An attendant changes the paper in a kiosk's printer by hand, and the roll must go on and off a fixed spindle with nothing to take apart. The roll is 58 mm wide with a 12 mm core and weighs 0.23 kg, the printer pulls its paper with up to 4 N, and the spindle stands level on a 1.5 mm sheet arm with a hole for an M5 screw, with the paper's middle 44 mm from the arm's face and at most 88 mm of reach. Its surroundings are damp, and 200 are made a year.

With no loose retainer, the roll's own weight has to keep it on. The spindle has a 9 mm neck behind an 11.5 mm head. The 12 mm core slides over the head with 0.5 mm of play, then drops 1.25 mm onto the neck, and the head's step holds it until a hand lifts it.

The neck is 59 mm long, 1 mm more than the paper. It starts 14.5 mm from the arm, which puts its middle at 44 mm. A nose tapering to 6 mm finds the core. The whole is 81 mm long.

Round steps suit turning, from 16 mm bar in free-cutting stainless 303. The foot keeps the bar's diameter, as a broad seat on thin sheet. Its M5 thread is 10 mm deep, in a hole drilled to 13.5 for the tap. Load hardly matters: 6.3 N at 29.5 mm gives under 3 MPa in the neck.

CAD program (FreeCAD, mm):

```python
"""Roll spindle, drawn upright with the arm's face at z = 0; in use it lies level. Screwed to the arm, so that nothing comes loose at a roll change: the 12 mm core slides on over its nose."""

import FreeCAD as App
import Part
from FreeCAD import Vector

PAPER_W = 58
PRINTER_W = 88
SPINDLE_D, SPINDLE_ROOT, SPINDLE_HEAD, SPINDLE_TIP = 9, 16, 11.5, 6  # the roll's core passes the head and drops behind it
SPINDLE_SEAT, SPINDLE_LAND, SPINDLE_NOSE = PAPER_W + 1, 2, 5.5
SPINDLE_SCREW, SPINDLE_TAP, SPINDLE_DRILL = 5, 10, 13.5
SPINDLE_SHOULDER = (PRINTER_W - SPINDLE_SEAT) / 2  # keeps the roll in line with the printer

neck = SPINDLE_SHOULDER + SPINDLE_SEAT
root = Part.makeCylinder(SPINDLE_ROOT / 2, SPINDLE_SHOULDER)
seat = Part.makeCylinder(SPINDLE_D / 2, SPINDLE_SEAT, Vector(0, 0, SPINDLE_SHOULDER))
land = Part.makeCylinder(SPINDLE_HEAD / 2, SPINDLE_LAND, Vector(0, 0, neck))
nose = Part.makeCone(SPINDLE_HEAD / 2, SPINDLE_TIP / 2, SPINDLE_NOSE, Vector(0, 0, neck + SPINDLE_LAND))
part = root.multiFuse([seat, land, nose]).removeSplitter()

part = part.cut(Part.makeCylinder(SPINDLE_SCREW / 2, SPINDLE_TAP))
part = part.cut(Part.makeCylinder((SPINDLE_SCREW - 0.8) / 2, SPINDLE_DRILL))

result = part.removeSplitter()
Part.show(result)
```
